A small linear servo moves the rudder of a 20 g airplane through a thin carbon rod. You design the piece that hooks the rod to the servo.

The datum is the centre of the hole in the servo's tab; measure aft. The tab is 1.0 mm thick and reaches 2.4 mm ahead of and behind the hole. The hole is 0.45 mm, countersunk from both sides, with a land of 0.5 mm in the middle.

The carbon rod is 0.8 mm in diameter, runs aft beside the tab and begins at 3 mm. A heat-shrink sleeve from 3 to 13 mm binds your piece to it.

The force is up to 0.9 N, push and pull, when the servo stalls. The rod swings by about 2 degrees as it travels. There is no room for a nut or clip, and the joint must not fall out in a crash. 5,000 a year.

A wire with a Z bend needs no clip: it is rocked into the hole and can't leave while the rod lies alongside. I use 0.4 mm spring wire, which has 0.05 mm of play in the hole, enough for the swing.

The Z steps over by 2.4 mm, so the shank runs 1.2 mm from the tab's middle and clears its side by 0.5 mm. On the far side a tail of 1.8 mm locks it. The bends have a centre-line radius of 0.8 mm. Between them 0.8 mm stays straight, more than the 0.5 mm land it turns in.

The shank runs on to 13 mm and fills the whole sleeve, so 10 mm of wire lies against the rod. Only the first 3 mm is free, too short to buckle.

At 0.9 N the offset of 1.2 mm bends the wire with 1.1 N mm. Divided by 0.0063 mm³ that is about 170 MPa, far below what spring steel bears.

The model, in build123d:

```python
"""Rudder link."""

from build123d import *

LINK_WIRE = 0.4
LINK_BEND = 0.8
LINK_STEP = 2.4
LINK_TAIL = 1.8
SLEEVE_L = 10
RUDDER_SLEEVE = 3


def rounded_path(corners, radius):
    """The centre line of a bent wire."""
    with BuildLine() as path:
        FilletPolyline(*corners, radius=radius)
    return path.wire()


def servo_link_corners(sleeve_at):
    """A Z bend through the slider's tab, and a shank that runs aft into the sleeve."""
    return [(-LINK_TAIL, -LINK_STEP / 2, 0), (0, -LINK_STEP / 2, 0), (0, LINK_STEP / 2, 0), (sleeve_at + SLEEVE_L, LINK_STEP / 2, 0)]


path = rounded_path(servo_link_corners(RUDDER_SLEEVE), LINK_BEND)
d = LINK_WIRE

with BuildPart() as wire:
    with BuildSketch(Plane(path @ 0, z_dir=path % 0)):
        Circle(d / 2)
    sweep(path=path)

result = wire.part
```
